I need the piece that joins our lifting column to its ball nut. The column is a steel tube, 170 square with a 6 mm wall, carrying a robot arm. Take its axis as x = y = 0 and its lower end as z = 0.

The ball screw is vertical at x = 145. The nut has a Ø40 body that hangs 50 mm below its flange. The flange is 12 thick, Ø62 with flats at y = ±24, and has six M6 clearance holes on a 51 circle at 0, ±45, 135, 180 and 225°. The nut must be free to settle where the screw puts it.

The screw carries 1.5 kN standing and 5.4 kN at the drive's peak. End buffers hit you from below at x = 0, y = ±47 (Ø75), and from above at x = 145, y = ±52 (Ø50). Keep within y = ±100 and x = 240. Dry cabinet, 100 a year.

The load sits 60 mm in front of the column's face, so this is a short cantilever. One 20 mm plate of S235 closes the tube and runs on as a tongue to x = 185. At the column's face the peak gives 5400 × 60 / (170 × 20² / 6) = 29 MPa.

The plate is profile cut and welded to the tube. Welding pulls it, so the nut's seat is milled and its holes are drilled afterwards. From x = 105 outward the top is faced by 1 mm, which leaves 19 mm for six through M6 threads.

The nut's hole is Ø40.5, so the nut finds its place on the screw before it is tightened. The tongue tapers from 170 to 120 wide. At x = 145 it is still 142 wide, which gives the upper buffers a landing on both sides of the nut. The outline's corners are rounded to 10 mm, and there is a Ø50 opening on the column's axis.

The part in CadQuery (millimetres):

```python
"""Column foot. Closes the column and reaches out to the ball nut.
z = 0 is the plate's underside; the column's lower end stands on its top, at z = 20."""

import math
import cadquery as cq

COLUMN = 170
COLUMN_R = 10
PLATE = 20  # the plate's thickness
TONGUE = (185, 120)
SCREW_X = 145
FACING = 1  # milled off the top for the nut's seat
NUT_D = 40
NUT_PCD = 51
NUT_ANGLES = (-45, 0, 45, 135, 180, 225)
NUT_SEAT_X = 105  # the tongue is faced from here to its tip


def polar(radius, degrees):
    return radius * math.cos(math.radians(degrees)), radius * math.sin(math.radians(degrees))


half, (tip, width) = COLUMN / 2, TONGUE
foot = (
    cq.Workplane("XY")
    .polyline([(-half, -half), (half + 10, -half), (tip, -width / 2), (tip, width / 2), (half + 10, half), (-half, half)])
    .close()
    .extrude(PLATE)
    .edges("|Z")
    .fillet(COLUMN_R)
)
foot = foot.cut(
    cq.Workplane("XY", origin=(NUT_SEAT_X, 0, PLATE - FACING)).box(tip, COLUMN, FACING, centered=(False, True, False))
)

# The nut has play in its hole, and is screwed tight where the ball screw puts it.
screws = [polar(NUT_PCD / 2, angle) for angle in NUT_ANGLES]
foot = (
    foot.faces(">Z")
    .workplane(origin=(0, 0, PLATE))
    .tag("top")
    .hole(2 * 25)
    .workplaneFromTagged("top")
    .pushPoints([(SCREW_X, 0)])
    .hole(NUT_D + 0.5)
    .workplaneFromTagged("top")
    .pushPoints([(SCREW_X + x, y) for x, y in screws])
    .hole(6)
)

result = foot
```
